A robot's base motor stands beside the axis and has to drive the hollow input sleeve of a reducer. Design the gear that sits on this sleeve. The motor's pinion has 28 teeth of module 2, 17 mm wide, and its axis is 105 mm from the sleeve's. The sleeve offers a flat seat of 104 mm, a 72 mm spigot 4 mm high, and six M5 threads on an 88 mm circle. The pinion's teeth stand from 1 to 18 mm above this seat.

From that seat there are 24 mm to the housing above, screw heads included. Cables run up through the sleeve, so its 64 mm bore must stay open. The pinion delivers 25 N m at peak, the gear turns at up to about 1,050 rpm in both directions, and it runs in grease. Make 300 a year.

The centre distance fixes the count: 2 × 105 / 2 - 28 = 77 teeth, a step of 2.75. The gear is a plain disc, 158 over the tips and 17 wide like the pinion. With 5 mm screw heads on top it takes 22 of the 24 mm.

At peak the teeth carry 25 / 0.028 = 890 N. The pinion sits 1 mm higher than the gear, so they meet over 16 mm. With module 2 that is about 890 / (16 × 2 × 0.43) = 65 MPa at the root, which is low. Wear over years of reversing matters more, so I use 16MnCr5, hob the teeth and case-harden them 0.5 deep.

The 72 mm bore is ground after hardening, because it centres the gear on the spigot. Six plain 5.5 mm holes take the screws, with 5 mm of metal between them and the bore.

The model, in CadQuery:

```python
"""Centre gear."""

import math
import cadquery as cq

LEAD = 0.5  # lead-in chamfer of seats and spigots
CLEARANCE = {3: 3.4, 4: 4.5, 5: 5.5, 6: 6.6, 8: 9, 10: 11, 12: 13.5, 16: 18}

GEAR_MODULE = 2
CENTRE_TEETH = 77
PRESSURE_ANGLE = 20
BACKLASH = 0.08  # taken off each tooth

SLEEVE_PILOT = 72
WIDTH = 17
BOLT_SIZE, BOLT_PCD, BOLT_COUNT = 5, 88, 6

alpha = math.radians(PRESSURE_ANGLE)
pitch = GEAR_MODULE * CENTRE_TEETH / 2
tip = GEAR_MODULE * (CENTRE_TEETH + 2)
step = 360 / CENTRE_TEETH


def polar(radius, angle):
    return radius * math.cos(math.radians(angle)), radius * math.sin(math.radians(angle))


def half_angle(r):
    """Half the angle that a tooth takes at radius r."""
    here = math.acos(min(pitch * math.cos(alpha) / r, 1))
    thickness = GEAR_MODULE * math.pi / 2 - BACKLASH
    return math.degrees(thickness / (2 * pitch) + math.tan(alpha) - alpha - math.tan(here) + here)


def tooth_gap():
    """The space between two involute teeth, centred on the x axis."""
    form = math.hypot(pitch * math.cos(alpha), pitch * math.sin(alpha) - GEAR_MODULE / math.sin(alpha))
    radii = (tip / 2 + 0.2, (tip / 2 + form) / 2, form)
    left, right = ([polar(r, side * (step / 2 - half_angle(r))) for r in radii] for side in (1, -1))
    root, beyond = (tip / 2 - 2.25 * GEAR_MODULE, 0), (tip / 2 + 1, 0)
    return (
        cq.Workplane("XY")
        .moveTo(*left[0])
        .threePointArc(left[1], left[2])
        .threePointArc(root, right[2])
        .threePointArc(right[1], right[0])
        .threePointArc(beyond, left[0])
        .close()
        .extrude(WIDTH)
    )


blank = (
    cq.Workplane("XY")
    .circle(tip / 2)
    .circle(SLEEVE_PILOT / 2)
    .extrude(WIDTH)
    .edges("%CIRCLE")
    .chamfer(LEAD)
)

# one tooth stands on the x axis
cutter = tooth_gap().val()
gaps = cq.Compound.makeCompound(
    [cutter.rotate((0, 0, 0), (0, 0, 1), step * (k + 0.5)) for k in range(CENTRE_TEETH)]
)

bolt_holes = (
    cq.Workplane("XY")
    .polarArray(BOLT_PCD / 2, 0, 360, BOLT_COUNT)
    .circle(CLEARANCE[BOLT_SIZE] / 2)
    .extrude(WIDTH)
)

result = blank.cut(gaps).cut(bolt_holes)
```
